- Holds a drone's battery socket on a rear landing leg, facing the tail. It must fit the left and the right leg.
- Datum: the leg's axis; heights run along it from the skid.
- Leg: 18 mm tube, free between other clamps from 317 to 424. No hole may be drilled in it.
- Socket: QS10 panel type, body 16 x 34 mm, long side along the leg, M3 screws 44 mm apart.
- Inward, a battery strap leaves 60 mm from the leg's axis.
- Load: plugging by hand at every flight, taken as 100 N square to the socket's face.
- Rain, mud, vibration. M3 x 14 screws and locknuts are in stock.
- 2,000 a year.

Since the leg may not be drilled, the bracket clamps on. Two slit rings, 9 mm wide and 37 apart, hold it straight, each closed by an M3 screw with its nut held in a pocket. Whether their grip stops the bracket turning under 100 N is to be tested.

A flat plate 3 mm thick joins the rings and carries the socket 23.5 mm inward of the leg. Plate and rings share one middle plane, so the socket can be mounted from either side and one moulding serves both legs. The outer edge lies 35 mm from the axis, well clear of the strap.

The opening has 0.2 mm of play a side. Beside it, 19.6 mm of plate is left to carry the push: 100 N x 8.2 mm gives 28 MPa. The plate is most stressed where it meets the rings, for there only their 2 x 9 mm carry it: 100 N x 11.8 mm gives 44 MPa, which PA6-GF30 bears when wet.

The mould parts in the plate's plane. Slides form the rings' bore and slit, so nothing is machined afterwards.

The model, in build123d:

```python
"""Plug bracket."""

import math
from build123d import *

DRAFT = 1  # on walls
LEAD_IN = 0.5
M3_CLEAR = 3.4
NUT_POCKET, NUT_H = 5.7, 2.4  # the hexagon of an ISO 10511 M3
LEG_D = 18
FIT_PLAY, COLLAR_OUT = 0.2, 23.4
LUG_SCREW = 14.8
LUG_OUT = 19.5
LUG_W = 12
LUG_SLIT = 2
BRACKET_RINGS, BRACKET_RING_W, BRACKET_T, BRACKET_IN = (353, 390), 9, 3, -35
MAIN_X = -23.5
MAIN_W = 16
MAIN_L = 34
MAIN_SCREW = 22
MAIN_S = sum(BRACKET_RINGS) / 2
FAR = 400


def tan(degrees):
    return math.tan(math.radians(degrees))


def inset(points, by):
    """An anticlockwise outline moved inward, with mitred corners."""
    moved = []
    for before, here, after in zip(points[-1:] + points, points, points[1:] + points[:1]):
        a, b = (Vector(*here) - Vector(*before)).normalized(), (Vector(*after) - Vector(*here)).normalized()
        way = Vector(-a.Y - b.Y, a.X + b.X) / (1 + a.dot(b))
        moved.append((here[0] + by * way.X, here[1] + by * way.Y))
    return moved


def faceted(points, *levels):
    """A flat-faced solid through an outline at levels (z, inset), lowest first."""
    rings = [[Vector(x, y, z) for x, y in inset(points, by)] for z, by in levels]
    sides = [[low[i - 1], low[i], high[i], high[i - 1]] for low, high in zip(rings, rings[1:]) for i in range(len(points))]
    return Solid(Shell([Face(Wire.make_polygon(corners)) for corners in (rings[0][::-1], *sides, rings[-1])])).fix()


def oblong(x0, x1, y0, y1):
    return [(x0, y0), (x1, y0), (x1, y1), (x0, y1)]


def pin(d, start, end):
    """A plain round from one point to another."""
    way = Vector(*end) - Vector(*start)
    return Solid.make_cylinder(d / 2, way.length, Plane(start, z_dir=way))


def turned(points, axis=Axis.Z):
    """A section revolved: (radius, z) about z, or (x, radius) about x."""
    with BuildPart() as part:
        with BuildSketch(Plane.XZ):
            Polygon(*points, align=None)
        revolve(axis=axis)
    return part.part


def leg_bore(start, end, d=LEG_D):
    """A bore for a tube of the landing gear, with a lead-in at its start."""
    r, c = (d + FIT_PLAY) / 2, math.copysign(LEAD_IN, end - start)
    return turned([(0, start), (r + LEAD_IN, start), (r, start + c), (r, end), (0, end)])


def flat_both_ways(outline, half, angle=DRAFT):
    """An outline in the xz plane, drawn to both sides with draft."""
    lean = half * tan(angle)
    return Plane.XZ * faceted(outline, (-half, lean), (0, 0), (half, lean))


def clamp_slit(start, end):
    return faceted(oblong(0, FAR, -LUG_SLIT / 2, LUG_SLIT / 2), (start, 0), (end, 0))


def clamp_holes(screws):
    """Screw holes and nut pockets across the slit."""
    with BuildPart() as holes:
        for s in screws:
            add(pin(M3_CLEAR, (LUG_SCREW, -LUG_W, s), (LUG_SCREW, LUG_W, s)))
            with BuildSketch(Plane.XZ.offset(NUT_H - LUG_W / 2)):
                with Locations((LUG_SCREW, s)):
                    RegularPolygon(NUT_POCKET / 2, 6, major_radius=False, rotation=30)
            extrude(amount=-LUG_W)
    return holes.part


def slit_collar(start, end, lug_end):
    """A collar for the leg with its clamp lugs, not yet bored or slit."""
    with BuildPart() as collar:
        add(pin(COLLAR_OUT, (0, 0, start), (0, 0, end)))
        add(flat_both_ways(oblong(LEG_D / 2 - 2, LUG_OUT, start + 0.3, lug_end - 0.3), LUG_W / 2))
    return collar.part


BRACKET_SPAN = (BRACKET_RINGS[0] - BRACKET_RING_W / 2, BRACKET_RINGS[1] + BRACKET_RING_W / 2)

start, end = BRACKET_SPAN
with BuildPart() as bracket:
    for s in BRACKET_RINGS:
        add(slit_collar(s - BRACKET_RING_W / 2, s + BRACKET_RING_W / 2, s + BRACKET_RING_W / 2))
    with BuildSketch(Plane.XZ) as plate:
        root, edge, half = -LEG_D / 2 - 1, MAIN_X + MAIN_W / 2, MAIN_SCREW + 5
        Polygon((BRACKET_IN, MAIN_S - half), (edge, MAIN_S - half), (root, start + 0.5), (root, end - 0.5), (edge, MAIN_S + half), (BRACKET_IN, MAIN_S + half), align=None)
        fillet(plate.vertices().group_by(Axis.X)[0], 5)
        with Locations((MAIN_X, MAIN_S)):
            Rectangle(MAIN_W + 0.4, MAIN_L + 0.4, mode=Mode.SUBTRACT)  # for a panel QS10
            with Locations((0, MAIN_SCREW), (0, -MAIN_SCREW)):
                Circle(M3_CLEAR / 2, mode=Mode.SUBTRACT)
    extrude(amount=BRACKET_T / 2, both=True)
    add(leg_bore(start, end), mode=Mode.SUBTRACT)
    add(clamp_slit(start - 1, end + 1), mode=Mode.SUBTRACT)
    add(clamp_holes(BRACKET_RINGS), mode=Mode.SUBTRACT)

result = bracket.part
```
